A ball screw drives an X-ray tabletop lengthwise with 4 kN, and this bracket ties its nut to the tabletop's edge profile; 250 a year. From the screw's axis, the profile's 5 mm web stands 30 mm to one side, the trough's wall 31 mm to the other, and the trough leaves 25.5 mm above and below. Track rollers pass 1 mm behind the web, and its countersunk screw holes lie on their line, 2.5 mm below the axis. The nut has a 36 mm body reaching 40 mm behind its flange and four M5 holes at ±20.4 mm across and ±11.8 mm in height; at one end of the stroke a rubber ring of 35 mm diameter must meet the end of that body, and the plate behind the ring then stands 62 mm from the flange's seat.

The trough is tight, so I make a plain block: 58 mm wide, 45 mm high and 56 mm long, sawn from 6061 bar and bored on the mill. It keeps 3 mm to the trough all round and 6 mm to the end plate.

The 36 mm bore runs right through although the nut fills only 40 mm of it. The rubber ring can then enter the remaining 16 mm and stop the nut itself, which lets the block be longer than the nut.

That length is needed at the web. The load acts 30 mm away, a moment of 120 N m, and three M6 countersunk screws spread over 40 mm resist it. With 48 mm from an end screw to the far edge, the pull is at most 2.5 kN. Their threads go through the 12 mm wall, and the screws end 1 mm short of the bore.

CAD program (OpenSCAD, mm):

```openscad
/*
Nut bracket.

Drawn in its place in the table: the screw's axis runs along y at x = -320, z = 452.5, the nut's flange seats on y = 15 and the web on x = -350.
The result is then moved by whole millimetres, so that its middle lies within 0.5 of the origin.
*/

$fn = 96;
eps = 0.1;

// the ball screw's nut
nut_body = 36;
nut_thick = 10;  // flange
nut_circle = 47;  // bolt circle
nut_angle = 30;  // first hole's angle
nut_d = 5;
nut_pitch = 0.8;  // ISO metric coarse
nut_screw_length = 20;

roller_z = 450;
long_x = -320;
long_z = 452.5;
web_x = 350;
track_x = 355;

// the screws through the web
bracket_d = 6;
bracket_length = 16;
bracket_y = [-33, -13, 7];

span_y = [-41, 15];
width = long_x + 28 + web_x;
height = 45;
home = [-321, -13, 452];

// A blind tapped hole along z, from under the screw's head.
module tap_blind(d, pitch, length) {
    core = (d - pitch) / 2;
    deep = length + ceil(2 * pitch);
    bottom = deep + ceil(2 * pitch);
    rotate_extrude()
        polygon([[0, 0], [d / 2, 0], [d / 2, deep], [core, deep], [core, bottom], [0, bottom + 0.6 * core]]);
}

module nut_bracket() {
    difference() {
        translate([-web_x, span_y[0], long_z - height / 2])
            cube([width, span_y[1] - span_y[0], height]);

        // the nut's seat, with z pointing down the screw
        translate([long_x, span_y[1], long_z])
            rotate([90, 0, 0]) {
                translate([0, 0, -eps])
                    cylinder(d = nut_body, h = span_y[1] - span_y[0] + 2 * eps);
                for (i = [-1, 1], j = [-1, 1])
                    translate([i * nut_circle / 2 * cos(nut_angle), j * nut_circle / 2 * sin(nut_angle), -nut_thick])
                        tap_blind(nut_d, nut_pitch, nut_screw_length);
            }

        // Tapped right through the wall.
        for (y = bracket_y)
            translate([-track_x, y, roller_z])
                rotate([0, 90, 0])
                    cylinder(d = bracket_d, h = bracket_length + 12);
    }
}

translate(-home)
    nut_bracket();
```
